At each leg of a welding table a horizontal corner plate carries the leg's push, up to 12 kN, and this piece ties that plate's free inner edge to the table top, 85 mm above it, taking up to half the push. Measured along that edge from the end of the plate's rounded corner, the straight edge offers 110 mm before the room kept for tooling bolts begins, and the top has two locating sockets, 22 mm across and 3.5 mm deep, at 37 and 73 mm, centred 4 mm inside the edge. Both neighbours are weldable steel, and the yearly need is 1,200.

Half the push is 6 kN in plain compression. A plate 110 mm long and 8 mm thick carries it at 6,000/880 = 7 N/mm², so the neighbours' positions set the shape, not strength. At 8 mm its outer face also comes flush with the corner plate's edge.

It is laser cut from S355, which welds readily to the top. The body is 85 mm high to fill the gap, and 110 mm long to stay within the straight edge and out of the bolts' room.

Two tabs, each 20 mm wide and 3 mm high, stand 36 mm apart on the upper edge. Their corners span 21.5 mm, so they centre in the 22 mm sockets, and two of them stop the gusset turning before it is welded. The sockets are deeper than the tabs, so the edge itself seats on the top.

The model, in FreeCAD:

```python
"""Gusset. Stands between the top and the free edge of a corner plate.

The origin is the middle of the edge under the top, 55 mm along from the end of the corner plate's rounded corner; +Y points up.
"""

import FreeCAD as App
import Part
from FreeCAD import Vector

PLATE = 15  # the 15 mm class of system 28, flat to +-0.5 a metre as welded, without facing; its tooling is sold separately, with bolts for this grip
BORE, PITCH = 28, 100  # weld table system 28: 28 +0.2/0 at 100
TAB, TAB_HEIGHT = 20, 3  # its four corners centre a tab in its socket
RIB_THICK = 8
CORNER_THICK = PLATE
JOINT_DROP = PITCH + BORE / 2 + 1  # from the table's working face down to the corner plate's underside
GUSSET_HEIGHT = JOINT_DROP - CORNER_THICK - PLATE
GUSSET_LENGTH, GUSSET_TABS = 110, (-18, 18)

plate = Part.makeBox(GUSSET_LENGTH, GUSSET_HEIGHT, RIB_THICK,
                     Vector(-GUSSET_LENGTH / 2, -GUSSET_HEIGHT, -RIB_THICK / 2))
tabs = [Part.makeBox(TAB, 2 * TAB_HEIGHT, RIB_THICK,
                     Vector(x - TAB / 2, -TAB_HEIGHT, -RIB_THICK / 2))
        for x in GUSSET_TABS]

result = plate.multiFuse(tabs).removeSplitter()
Part.show(result)
```
